The base of a walk-in air shower lies on a concrete slab, and this part forms one of its long outer edges, 1,504 mm long outside and 50 mm high; 500 are needed a year. Measured from its outer face and the middle of its length, four M6 bolts come down from above 24 mm in, at 360 and 630 mm to either side, and hold a hollow side case whose outer wall stands 2 mm in and which loads this edge with at most 1,000 N, half the weight of 200 kg. At each end it turns a square corner into an end rail 50 mm high and 40 mm deep that is open toward the inside, and once the base is laid indoors, nobody can reach beneath it or get at its outer face again.

The bolts arrive from above and nothing can be held from below, so the threads have to be in the part before it is laid. I use an S235 channel, 50 high with 40 mm legs and a 2 mm wall, with its web outward. The lower leg lies on the slab and the upper one takes the case, with 46 mm free between them for nuts and bolt ends. Four 8.7 mm holes in the upper leg take M6 clinch nuts from below, so a tightened bolt pulls them into the sheet.

The case's wall lands right beside the web, so the leg hardly bends, and the web sees only 1,000 N / (1,504 × 2 mm²) = 0.3 MPa.

Both ends are sawn at 45°, so web and legs meet those of the end rails edge to edge and the corner can be welded all round. Powder coating follows the welding and covers the seams too, as nobody can touch them up later.

The part in FreeCAD (millimetres):

```python
"""Side rail."""

import FreeCAD as App
import Part
from FreeCAD import Vector

WIDTH = 1240
DEPTH = 1500
AISLE = 790
CASE = (WIDTH - AISLE) / 2
PLINTH, PROUD = 50, 2
BASE_T, BASE_FLANGE = 2, 40
BASE_BOLTS = [(u, v) for u in (42, 203) for v in (-630, -360, 360, 630)]
CLINCH_HOLE = {4: 5.4, 5: 6.4, 6: 8.7}
Z = Vector(0, 0, 1)


def holes(shape, d, points, way=Z, reach=5):
    """Holes along the way, reaching so far to each side of their points."""
    return shape.cut([Part.makeCylinder(d / 2, 2 * reach, p - way * reach, way) for p in points])


def mitred(width, legs, wall, length):
    """A channel along y, mitred at both ends; its long side is x = 0."""
    end = length / 2
    plan = Part.makePolygon([
        Vector(0, -end, 0),
        Vector(legs, legs - end, 0),
        Vector(legs, end - legs, 0),
        Vector(0, end, 0),
        Vector(0, -end, 0),
    ])
    bar = Part.Face(plan).extrude(Vector(0, 0, width))
    inside = Part.makeBox(legs, length, width - 2 * wall, Vector(wall, -end, wall))
    return bar.cut(inside)


rail = mitred(PLINTH, BASE_FLANGE, BASE_T, DEPTH + 2 * PROUD)
rail = holes(rail, CLINCH_HOLE[6], [Vector(CASE + PROUD - u, v, PLINTH) for u, v in BASE_BOLTS if u > CASE / 2])

result = rail
Part.show(result)
```
